A hand latch pulls a drone's arm joint shut and holds it in flight.

Datum: the pivot, a 12 mm hardened pin on the arm. x points along the arm, away from the frame.
- The frame's stud, 10 mm across, is at x = −21.5, y = 0. It stands 9 mm out of the joint's side face.
- Pull on the stud: 3.7 kN under the arm's design load.
- A sprung locking plunger with an M8 × 1 thread sits at x = 20, y = 0. When the latch is shut, its 4 mm pin drops into the middle of an 8 mm hole in the arm.
- A 6.5 mm proximity sensor at x = −27.3, y = 15.7 must be covered by metal only when the latch is shut.
- It opens through 60° and stops there by itself.
- It must not creep open under vibration, and must take up 0.2 mm of wear.
- Worked by bare hand, amid pesticide and grit.
- 80,000 a year.

With 3.7 kN on a sliding hook in dirty water, I want steel that is both hard and stainless: 420, blanked from 8 mm plate and hardened. The hook's working face is milled, because a sheared edge is too rough to slide on.

That face is a spiral, 26.5 mm from the pivot where it meets the stud, with a slope of 3°. At so flat a slope friction holds it shut. It runs on for another 12°, which could draw the joint in by a further 0.29 mm as parts wear. But the plunger's pin has only 2 mm of play in an 8 mm hole: the lever could turn just 5.7° further and still lock, which takes up 0.14 mm of wear, not the 0.2 mm asked. So I am asking the arm's designer to open the hole to 10 mm; that allows 8.6°, or 0.21 mm. The arm's lug is only 9.8 mm wide at the hole, so I am asking for it to be made 2 mm wider too, or the hole would break out through its sides. The lever suits the wider hole without a change, but the arm must have both before the latch is made: until then the latch misses the 0.2 mm.

The neck beside the stud is about 11 mm wide. Pull and bending together give about 410 MPa there by simple beam theory, which hardened 420 carries.

The hook's tip reaches round far enough to cover the sensor. A finger on the far side of the slot meets the stud at 60° and stops the lever. The handle ends 76 mm from the pivot, and the plunger's thread is cut straight into the plate. Blanking leaves a burr that would cut a bare hand, so the handle's edges have a chamfer of 0.3 mm on both faces. The rest of the outline is deburred too, all before hardening.

The part in OpenSCAD (millimetres):

```openscad
// Latch lever.

$fn = 96;

LATCH_PIVOT = 11;
LATCH_STUD = -10.5;
LATCH_T = 8;
LATCH_D = 12;
STUD_D = 10;
LATCH_OPEN = 60;
LATCH_RAMP = 3;
LATCH_SPARE = 12;
HOOK_TIP = 140;
HOOK_BACK = 10;
CATCH_R = 20;
CATCH_D = 8;
HANDLE_START = 25;
EDGE_BREAK = 0.3;  // chamfer on the handle's edges, which a bare hand meets
ARC_STEP = 2;  // degrees per facet of an outline's arcs
eps = 0.01;

HOOK_R = LATCH_PIVOT - LATCH_STUD + STUD_D / 2;
HOOK_CUTTER = 8;
LEVER_LENGTH = 76;

function polar(r, angle) = r * [cos(angle), sin(angle)];
function beside(r, angle, off) = polar(r, angle) + polar(off, angle + 90);
function unit(v) = v / norm(v);
function xy(p) = [p[0], p[1]];

// Points on the arc from a through b to c, shorter than a half turn.
function arc(a, b, c) =
    let (ab = b - a, ac = c - a,
         centre = a + [ac[1] * (ab * ab) - ab[1] * (ac * ac),
                       ab[0] * (ac * ac) - ac[0] * (ab * ab)] / (2 * cross(ab, ac)),
         from = a - centre, to = c - centre,
         start = atan2(from[1], from[0]),
         sweep = atan2(cross(from, to), from * to),
         steps = max(1, ceil(abs(sweep) / ARC_STEP)))
    [for (i = [0:steps]) centre + polar(norm(from), start + sweep * i / steps)];

// An outline through corners [x, y] or [x, y, own radius], with its corners rounded.
function outline(points) =
    let (n = len(points))
    [for (k = [0:n - 1])
        let (corner = xy(points[k]),
             r = len(points[k]) > 2 ? points[k][2] : 0,
             back = unit(xy(points[(k + n - 1) % n]) - corner),
             ahead = unit(xy(points[(k + 1) % n]) - corner),
             half = acos(back * ahead) / 2)
        each (r > 0
            ? arc(corner + back * (r / tan(half)),
                  corner + unit(back + ahead) * (r / sin(half) - r),
                  corner + ahead * (r / tan(half)))
            : [corner])];

// A clockwise outline with its sides moved inward by d.
function inset(points, d) =
    let (n = len(points))
    [for (k = [0:n - 1])
        let (u = unit(points[k] - points[(k + n - 1) % n]),
             v = unit(points[(k + 1) % n] - points[k]),
             a = [u[1], -u[0]],
             b = [v[1], -v[0]])
        points[k] + (a + b) * d / (1 + a * b)];

// Points on the hook's spiral, or that far inside it.
function hook_line(inward, angles) =
    [for (angle = angles)
        polar(HOOK_R * (1 + tan(LATCH_RAMP) * (180 - angle) * PI / 180) - inward, angle)];

HOOK_TRACK = hook_line(HOOK_CUTTER / 2, [HOOK_TIP - 10, 180, 180 + LATCH_SPARE]);

HANDLE = [[40, 5, 30], [LEVER_LENGTH - 18, 4, 20], [LEVER_LENGTH, 7, 5],
          [LEVER_LENGTH, -6, 5], [40, -6, 30]];

// A self-locking spiral hook draws the joint shut on the frame's stud; its spare turn
// takes up tolerance and wear. The finger stops the open lever.
module latch_blank() {
    stud = STUD_D / 2;
    finger = 180 - LATCH_OPEN;
    end = 180 + LATCH_SPARE;
    back = HOOK_R + HOOK_BACK;
    hook = hook_line(0.5, [HOOK_TIP, 180, end]);  // stock for the mill
    rim = concat(
        [hook[2],
         concat(beside(HOOK_R - 1, end, stud), 3),
         concat(beside(14, end, stud), 3),
         concat(polar(17, 170), 10),
         concat(beside(14.5, finger, -stud), 2),
         concat(beside(HOOK_R - 1.5, finger, -stud), 2),
         concat(beside(HOOK_R - 2.5, finger, -stud - 6), 3),
         [18, 11, 20]],
        HANDLE,
        [[18, -12, 20], [-10, -21, 20], [3 - back, -21, 10], [-back, 0, 30],
         concat(polar(back + 1.5, 160), 30),
         concat(polar(back, HOOK_TIP), 2),
         hook[0]]);
    linear_extrude(LATCH_T)
        difference() {
            polygon(outline(rim));
            polygon(concat(arc(hook[0], hook[1], hook[2]), [polar(HOOK_R - 6, 166)]));
        }
}

// The handle's chamfer planes, carried on outward until they meet at mid thickness.
module handle_bevels() {
    side = outline(concat([[18, 11]], HANDLE, [[18, -12]]));
    n = len(side);
    levels = [[-eps, EDGE_BREAK + eps],
              [LATCH_T / 2, EDGE_BREAK - LATCH_T / 2],
              [LATCH_T + eps, EDGE_BREAK + eps]];
    polyhedron(
        points = [for (level = levels) for (p = inset(side, level[1])) [p[0], p[1], level[0]]],
        faces = concat(
            [[for (k = [n - 1:-1:0]) k], [for (k = [0:n - 1]) 2 * n + k]],
            [for (row = [0, n]) for (k = [0:n - 1])
                let (next = (k + 1) % n)
                each [[row + k, row + next, row + n + next],
                      [row + k, row + n + next, row + n + k]]]));
}

// The blank with its handle's edges chamfered on both faces.
module edges_broken() {
    intersection() {
        latch_blank();
        union() {
            translate([-50, -50, -1])
                cube([50 + HANDLE_START, 100, LATCH_T + 2]);
            handle_bevels();
        }
    }
}

module hook_slot() {
    track = arc(HOOK_TRACK[0], HOOK_TRACK[1], HOOK_TRACK[2]);
    for (i = [0:len(track) - 2])
        hull() {
            translate(track[i]) circle(d = HOOK_CUTTER);
            translate(track[i + 1]) circle(d = HOOK_CUTTER);
        }
}

difference() {
    edges_broken();
    translate([0, 0, -1])
        linear_extrude(LATCH_T + 2)
            hook_slot();
    translate([0, 0, -1])
        cylinder(d = LATCH_D + 0.05, h = LATCH_T + 2);
    translate([CATCH_R, 0, -1])
        cylinder(d = CATCH_D, h = LATCH_T + 2);
}
```
